An omni wheel of 60 mm diameter has six rollers, whose pins lie in open slots in the outer face of its frame. Design the plate that closes those slots. Datum: the wheel's axis, with angles from one frame arm.

The rollers are 12.5 mm in diameter on cores 16.6 mm long. They sit at 30, 90 degrees and so on, 23.75 mm from the axis, and bulge out through the plate. Their pins are 2 mm thick and 22 mm long. The frame has M3 threads at 0, 60 degrees and so on, at a radius of 23.5 mm.

A hub cap lies on the plate with an 11.9 mm boss through it. Three M2.5 screws at 60, 180 and 300 degrees, radius 13.5 mm, run from frame to cap and pass up to 3.1 N m. The pipe wall pushes the rollers toward the frame, away from the plate.

Stay within a radius of 27.5 mm, because the wall leans in. Wet and gritty; 72 a year.

The plate is flat and every edge goes straight through, so it is laser-cut from 2 mm aluminium 6061-T6 and tumbled to take off the burrs.

Its outline is a six-armed star. The windows are 17 mm wide, which leaves 0.2 mm at each end of a roller's core. They start 17 mm from the axis, 0.5 mm inside the rollers. A 22 mm pin therefore runs 2.5 mm under an arm at each end and can't leave its slot.

The arms end at a radius of 26.6 mm, inside the room that the curved wall leaves.

Load is light, since the wall pushes the rollers the other way. At 3.1 N m each of the three cap screws carries 3.1 / (3 x 0.0135) = 77 N, or 15 MPa on the plate's 2 mm edge even without friction. The screw holes have clearance, 3.4 and 2.9 mm, and the centre hole is 12.3 mm.

CAD program (build123d, mm):

```python
"""Wheel plate."""

import math
from functools import cache
from build123d import *

ROLLERS = 6
WINDOW_W = 17
WINDOW_R = 17
WINDOW_FILLET = 2
PLATE_T = 2
PLATE_ARM = (26.6, 26.3)  # set back, because a round pipe's wall leans in over the outer plate
ARM_SCREW_R = 23.5
CAP_BOSS_D = 12
CAP_SCREW_R = 13.5
CLEAR = {2: 2.4, 2.5: 2.9, 3: 3.4}
Z = Vector(0, 0, 1)
UP = (Align.CENTER, Align.CENTER, Align.MIN)
DOWN = (Align.CENTER, Align.CENTER, Align.MAX)


def sin(degrees):
    return math.sin(math.radians(degrees))


def cos(degrees):
    return math.cos(math.radians(degrees))


def polar(r, degrees):
    return r * cos(degrees), r * sin(degrees)


def circle_of(r, count, z=0, start=0):
    return [Pos(*polar(r, start + 360 * k / count), z) for k in range(count)]


def outline(points, plane=Plane.XY, radii=None):
    """A sketch through the points; radii rounds the corners that it names by number."""
    with BuildSketch() as sketch:
        with BuildLine():
            Polyline(*points, close=True)
        make_face()
        for k, r in (radii or {}).items():
            fillet(sketch.vertices().sort_by_distance((*points[k], 0))[0], r)
    return plane * sketch.sketch


def bore(places, d, depth):
    """Holes down from each place; a negative depth goes up."""
    with Locations(*places):
        Cylinder(d / 2, abs(depth), align=DOWN if depth > 0 else UP, mode=Mode.SUBTRACT)


def arm_outline(corner_r, dip_r):
    """The plate's six-armed star."""
    side, pitch = WINDOW_W / 2, 360 / ROLLERS
    tip = math.sqrt(corner_r ** 2 - side ** 2)
    points = []
    for k in range(ROLLERS):
        c, s = cos(pitch * (k + 0.5)), sin(pitch * (k + 0.5))
        points += [polar(dip_r, pitch * k), *[(u * c - v * s, u * s + v * c) for u, v in ((tip, -side), (WINDOW_R, -side), (WINDOW_R, side), (tip, side))]]
    radii = {5 * k + i: r for k in range(ROLLERS) for i, r in enumerate((3, 0.6, WINDOW_FILLET - 0.5, WINDOW_FILLET - 0.5, 0.6))}
    return outline(points, radii=radii)


ARM_HOLES = circle_of(ARM_SCREW_R, ROLLERS)
CAP_HOLES = circle_of(CAP_SCREW_R, 3, start=60)


@cache
def make_wheel_plate():
    with BuildPart() as plate:
        extrude(arm_outline(*PLATE_ARM), PLATE_T, dir=Z)
        bore([Location()], CAP_BOSS_D + 0.3, -PLATE_T)
        bore(ARM_HOLES, CLEAR[3], -PLATE_T)
        bore(CAP_HOLES, CLEAR[2.5], -PLATE_T)
    return plate.part


result = make_wheel_plate()
```
